- Job: the upper long edge of a vehicle's chassis. It carries covers and takes the pull of two centring sockets.
- Ends: between two corner posts, 1,488 mm apart. Lengths below are from the middle.
- Bulkheads support it at 205 and 483 mm to each side.
- Sockets: at 600 mm to each side, each on an arm fixed to the inner face. Each pulls up with 6.25 kN, 74 mm inward of that face, when the lift stalls.
- Side covers: M5 screws in the outer face at 60, 170, 518 and 610 mm to each side, on its middle line.
- Top cover: M5 screws in the top face at 220 and 560 mm to each side.
- No nut can be reached from inside.
- Quantity: 80 a year.

The sockets pull off to one side, so the rail is twisted as well as bent. An open angle is weak in twist, so I take square tube, 50 x 50 x 5 mm, in S235.

Between bulkhead and post the span is 261 mm. There the pull bends the tube with 403 N m, or 36 MPa on 11,200 mm³. The twist is 6.25 kN x 99 mm = 619 N m, of which 341 go to the nearer support. That is 17 MPa of shear in the closed section.

The 5 mm wall also holds the cover screws: an M5 thread gets six turns in it, so no nuts are needed. The tube is sawn to 1,488 mm, then drilled and tapped, eight holes in the side and four on top. The pattern is the same to both sides of the middle, so one rail serves left and right.

CAD program (build123d, mm):

```python
"""Side rail."""

from functools import cache
from build123d import *

BODY_Y = 800
BODY_TOP = 555
PLATE = 6
COVER = 2
BEND = 8
FRAME_Y = BODY_Y - PLATE
FRAME_TOP = BODY_TOP - COVER
BAY_Y, BATTERY_Y = 202, 480  # the drive bay ends, the battery bay ends
FLANGE_HOLE = 38
RAIL = 50
RAIL_WALL = 5
RAIL_Y = FRAME_Y - RAIL / 2
RAIL_Z = FRAME_TOP - RAIL / 2
JAMB_Y = (BAY_Y + PLATE - FLANGE_HOLE, BATTERY_Y + FLANGE_HOLE)
MID_SCREW_Y = 60
HOOD_SIDE = [(RAIL_Y, 332), (RAIL_Y, RAIL_Z), (610, RAIL_Z)]
COVER_SIDE_Y = (-560, -220, 220, 560)
UP = (0, 0, 1)
RIGHT = (1, 0, 0)
UNDER = (Align.CENTER, Align.CENTER, Align.MAX)
CUT = Mode.SUBTRACT
SIDES = (-1, 1)


def at(x=0, y=0, z=0, way=UP):
    """A place on a face that looks along way; on an upright face its own y points up."""
    return Location(Plane((x, y, z), RIGHT if way[2] else (-way[1], way[0], 0), way))


def drill(places, d, depth):
    with Locations(*places):
        Cylinder(d / 2, depth, align=UNDER, mode=CUT)


def box_tube(size, wall, radius, plane):
    with BuildSketch(plane) as sketch:
        RectangleRounded(size[0], size[1], radius)
        RectangleRounded(size[0] - 2 * wall, size[1] - 2 * wall, radius - wall, mode=CUT)
    return sketch.sketch


@cache
def make_side_rail():
    half = FRAME_Y - RAIL
    with BuildPart() as rail:
        extrude(box_tube((RAIL, RAIL), RAIL_WALL, BEND, Plane.XZ), half, both=True)
        drill([at(RAIL / 2, s * y, 0, RIGHT) for s in SIDES for y in (MID_SCREW_Y, *JAMB_Y, HOOD_SIDE[2][0])], 5, RAIL_WALL)
        drill([at(0, y, RAIL / 2) for y in COVER_SIDE_Y], 5, RAIL_WALL)
    return rail.part


result = make_side_rail()
```
